A drone's autopilot measures motion, so it must not feel the lift rotors, which turn at 83 Hz in hover. It rides on four soft dampers, and something has to join the two.

Datum: the middle of the damper pattern.

- Dampers: 8 mm across, upright, at ±16 mm fore and aft and ±25 mm sideways, 1.5 N/mm each, with an M3 thread 5 mm deep in the top.
- Autopilot: 60 g, 54 mm fore and aft, 39 mm wide, flat underneath, stuck down with foam tape and centred.
- A circuit board begins 30 mm ahead, a motor controller 40 mm behind.
- Keep the sprung mass near 70 g, so that it rings at about 47 Hz.
- Air up to 45 °C, some damp.
- 200 a year.

The tray must be light and stiff and must leave the damper screws reachable beside the autopilot. A flat plate does all of it. I use 2 mm phenolic laminate, which hardly swells in damp, and rout it with its holes, with the dust drawn off. A laser would char the resin and give off phenol and formaldehyde.

It measures 54 × 62 mm: as long as the autopilot, and wide enough to reach 6 mm beyond the screws' axes. Their heads, 5.7 mm across, still clear the autopilot by 2.6 mm. At about 9 g the plate brings the sprung mass to 70 g, and √(6,000 N/m ÷ 0.07 kg) ÷ 2π gives 47 Hz. That is below the rotors' 83 Hz, but not far enough to silence them: with little damping, 1 ÷ ((83 ÷ 47)² − 1) = 0.47 of their shake still reaches the autopilot. Its notch filter must be set to the rotors' speed to take out the rest.

Four 3.4 mm holes clear the M3 screws. Through 2 mm of plate, a 6 mm screw enters 4 mm of the damper's 5 mm thread. The corners have a 5 mm radius.

CAD program (CadQuery, mm):

```python
"""Autopilot tray."""

import cadquery as cq

SIDES = (1, -1)  # the two signs, along either axis
LAMINATE = 2
PILOT_TRAY = (54, 62)
DAMPERS = (32, 50)
CLEAR = {2: 2.4, 3: 3.4, 4: 4.5, 6: 6.6}  # clearance holes


def corners(size):
    return [(a * size[0] / 2, b * size[1] / 2) for a in SIDES for b in SIDES]


result = (
    cq.Workplane("XY")
    .box(*PILOT_TRAY, LAMINATE)
    .edges("|Z")
    .fillet(5)
    .faces(">Z")
    .workplane(origin=(0, 0, 0))
    .pushPoints(corners(DAMPERS))
    .hole(CLEAR[3])
)
```
